- Fixes the free edge of a clear plastic guard to a post beside it.
- Datum: the corner where the guard's inner face meets the plane of the post's face, at right angles. Heights are from the bench.
- Post: M5 threads 9 mm from the corner, at 290 and 570 mm.
- Guard: 4 mm polycarbonate with 6 mm holes 9 mm from the corner, at 310 and 590 mm. The post runs from 262 to 612 mm.
- Someone may lean on the guard with 100 N; half of that arrives here.
- The guard comes off more often than this part does.
- Swarf, and wiping with damp cloths.
- 60 a year.

Two faces at a right angle and four screws ask for nothing more than steel angle. I take bright-drawn 15 × 15 × 3 in S235 with a sharp inner corner, sawn to 330 mm, from 270 to 600 mm in height, so it backs most of the guard's edge and stays within the post's ends. Folded sheet would need a bending step for the same shape. Hot-rolled angle won't do: its root radius of about 3.5 mm starts 6.5 mm from the outer corner, and the M5 nuts and screw heads reach to 5 mm or less from it, so they would sit askew.

Leaning puts 50 N on a 9 mm lever, or 0.45 N m. The post's two screws hold the angle, so each takes about 225 N mm. Over a 15 mm strip of the leg at each screw that is 225 / 22.5 mm³, about 10 MPa, against a yield point of 235 MPa.

Each leg has two 5.5 mm holes, 9 mm from the corner. The pairs are 20 mm apart in height, and that offset matters: at the same height the guard's nuts and screw ends would run into the post's screw heads inside the angle. The holes are drilled in a jig, and zinc plating copes with the damp cloths.

CAD program (CadQuery, mm):

```python
"""Guard angle."""

import cadquery as cq

CLEAR = {3: 3.4, 4: 4.5, 5: 5.5, 6: 6.6, 8: 9}
ANGLE_SIZE, ANGLE_T, ANGLE_HOLE, ANGLE_Z, ANGLE_SCREWS = 15, 3, 9, (270, 600), (290, 570)


def make_guard_angle():
    """Drawn about its outer corner."""
    s, t = ANGLE_SIZE, ANGLE_T
    z0, z1 = ANGLE_Z
    angle = (
        cq.Workplane("XY", origin=(0, 0, z0))
        .polyline([(0, 0), (s, 0), (s, t), (t, t), (t, s), (0, s)])
        .close()
        .extrude(z1 - z0)
    )
    y_holes = (
        cq.Workplane("XZ")
        .pushPoints([(ANGLE_HOLE, z) for z in ANGLE_SCREWS])
        .circle(CLEAR[5] / 2)
        .extrude(-t)
    )
    x_holes = (
        cq.Workplane("YZ")
        .pushPoints([(ANGLE_HOLE, z + 20) for z in ANGLE_SCREWS])
        .circle(CLEAR[5] / 2)
        .extrude(t)
    )
    return angle.cut(y_holes).cut(x_holes)


result = make_guard_angle()
```
